At the top of a cord feeder, 3 mm elastic cord comes up from a weighted pulley, turns over a roller and goes down again to the machine. Design the roller.
- It turns on a steel shoulder screw that stands out from a flat plate: 6 mm in diameter, 30 mm long, with a 10 mm head.
- The cord comes up in a plane 24 mm in front of the plate. It goes down to an eyelet 47 mm in front of the plate, about 124 mm to the side of the screw and 265 mm below it.
- A feed wheel turns beside it; its rim comes within 20 mm of the screw's axis.
- The cord is drawn in bursts of 200 mm in half a second, 400 times an hour. Its tension is light, so the roller must start easily.
- No oil may reach the cord.
- 200 a year.

Starting easily means little mass and a bearing that runs dry. Acetal gives both: the roller weighs about 11 g, half of what aluminium would, and slides on a steel screw without oil. Ball bearings would add parts for a load that hardly exists.

It is turned from 20 mm bar, which keeps its surface 10 mm from the feed wheel. The length is 29.8 mm on a 30 mm shoulder, so it has 0.2 mm of end play and can't be pinched by the screw. The bore is 6.1 mm.

The groove lies 23.9 mm from the back end. With half the end play behind it, that puts the cord in its 24 mm plane. It is 4 mm wide and 3.5 mm deep, so the 3 mm cord sits fully inside. On its way down to the eyelet the cord leans 4.5° forward. That is 0.5 mm in the 6 mm to the rim, as much as the groove leaves free on each side, so at most the cord brushes the front edge. At 400 mm/s on the 13 mm groove bottom, the roller turns at about 590 rpm.

The model, in CadQuery:

```python
"""The roller. Its back end, toward the plate, lies on z = 0, and z runs along the screw to its head."""

import cadquery as cq

LEAD_IN = 0.5
STEP_Y = -14
REAR_POST_Y = -175
BEAM_W = 24
FRONT_BEAM_Y = (STEP_Y, 66)
SIDE_BEAM_Y = (REAR_POST_Y - BEAM_W / 2, FRONT_BEAM_Y[1])
FEEDER_T = 10
FEEDER_Y = (SIDE_BEAM_Y[0] - FEEDER_T, SIDE_BEAM_Y[0])
FEED_CORD_Y = -163
PULLEY_PLAY = 0.1
IDLER = (20, 29.8, FEED_CORD_Y - FEEDER_Y[1] - PULLEY_PLAY)
PULLEY_BORE = 6.1


def grooved_roller(d, length, groove):
    ring = (
        cq.Workplane("XY", origin=(0, 0, groove - 2))
        .circle(d)
        .circle((d - 7) / 2)
        .extrude(4)
    )
    return (
        cq.Workplane("XY")
        .circle(d / 2)
        .extrude(length)
        .faces("|Z")
        .edges()
        .chamfer(LEAD_IN)
        .cut(ring)
    )


size = IDLER
bore = PULLEY_BORE

result = grooved_roller(*size).faces(">Z").workplane(origin=(0, 0, 0)).hole(bore)
```
